- The last sheet of a toothed rotor cup; it lies against the magnet and must be flat on that side.
- A motor has two cups, one turned over, on one keyway. Their teeth must then stand half a pitch apart.
- The other eleven sheets of a cup are 5.5 mm high together, and the whole cup is 6 mm. The sheet below has four pegs, 1.5 mm across and 0.25 high, on radius 11.6 at 45 degrees to the key.
- Shaft: seat 17.94 mm, keyway 3 wide with its floor 8 from the axis; the cup is bonded on.
- Magnet ring: 28 mm outside, 18.1 bore.
- Stator: bore 30.16, teeth 0.8 wide at a pitch of 7.2 degrees, air gap 0.08.
- 20,000 a year, and the die must part one cup from the next.

This sheet must lock to the one below and to nothing above. I pierce four 1.48 mm holes right through it. The neighbour's pegs press in with 0.02 mm of interference and go only halfway, so the magnet side stays flat. With no pegs of its own, the sheet also ends the cup in the die. It is stamped from 0.5 mm M400-50A, the height that remains.

The outside is 30 mm, with 50 gaps 1.1 mm wide and 0.6 mm deep. That leaves teeth about 0.8 mm wide, like the stator's.

The first gap stands a quarter pitch, 1.8 degrees, off the key's middle. A cup that is turned over has it 1.8 degrees to the other side, so the two cups differ by the half pitch that is asked.

The bore is 18 mm and the key 2.94 mm wide, both with 0.06 mm of play for the bond. The key ends 0.15 mm above the keyway's floor.

CAD program (build123d, mm):

```python
"""Rotor end lamination."""

import math
from build123d import *

SHEET_T = 0.5
INTERLOCK_D = 1.5
INTERLOCK_H = 0.25
INTERLOCK_PRESS = 0.02
TOOTH_H = 0.6
ROTOR_D = 30
ROTOR_TEETH = 50
ROTOR_GAP_W = 1.1  # between two teeth
CUP_INTERLOCK_R = 11.6
BOND_PLAY = 0.06  # of the cups' bore and key
CUP_BORE_D = 18  # the shaft's seat of 17.94 and the play
KEY_W = 3
KEY_FLOOR = 8  # from the axis
KEY_CLEAR = 0.15  # under the key
TOOTH_ANGLE = 360 / ROTOR_TEETH
UP = (Align.CENTER, Align.CENTER, Align.MIN)


def polar(radius, angle):
    return radius * math.cos(math.radians(angle)), radius * math.sin(math.radians(angle))


CUP_INTERLOCKS = [polar(CUP_INTERLOCK_R, 45 + 90 * k) for k in range(4)]
ROTOR_GAP_ANGLES = [TOOTH_ANGLE * (k + 0.25) for k in range(ROTOR_TEETH)]  # a quarter pitch off the key: a cup turned over stands half a pitch on


def rotor_outline():
    with BuildSketch() as outline:
        Circle(ROTOR_D / 2)
        with Locations([Location(polar(ROTOR_D / 2, a), a) for a in ROTOR_GAP_ANGLES]):
            SlotOverall(2 * TOOTH_H, ROTOR_GAP_W, mode=Mode.SUBTRACT)
        Circle(CUP_BORE_D / 2, mode=Mode.SUBTRACT)
        with Locations((KEY_FLOOR + KEY_CLEAR, 0)):
            Rectangle(KEY_W, KEY_W - BOND_PLAY, align=(Align.MIN, Align.CENTER))
    return outline.sketch


outline = rotor_outline()
interlocks = CUP_INTERLOCKS
end = True

with BuildPart() as sheet:
    extrude(outline, amount=SHEET_T)
    with Locations(interlocks):
        Cylinder((INTERLOCK_D - INTERLOCK_PRESS) / 2, SHEET_T if end else INTERLOCK_H, align=UP, mode=Mode.SUBTRACT)
    if not end:
        with Locations([(x, y, SHEET_T) for x, y in interlocks]):
            Cylinder(INTERLOCK_D / 2, INTERLOCK_H, align=UP)

result = sheet.part
```
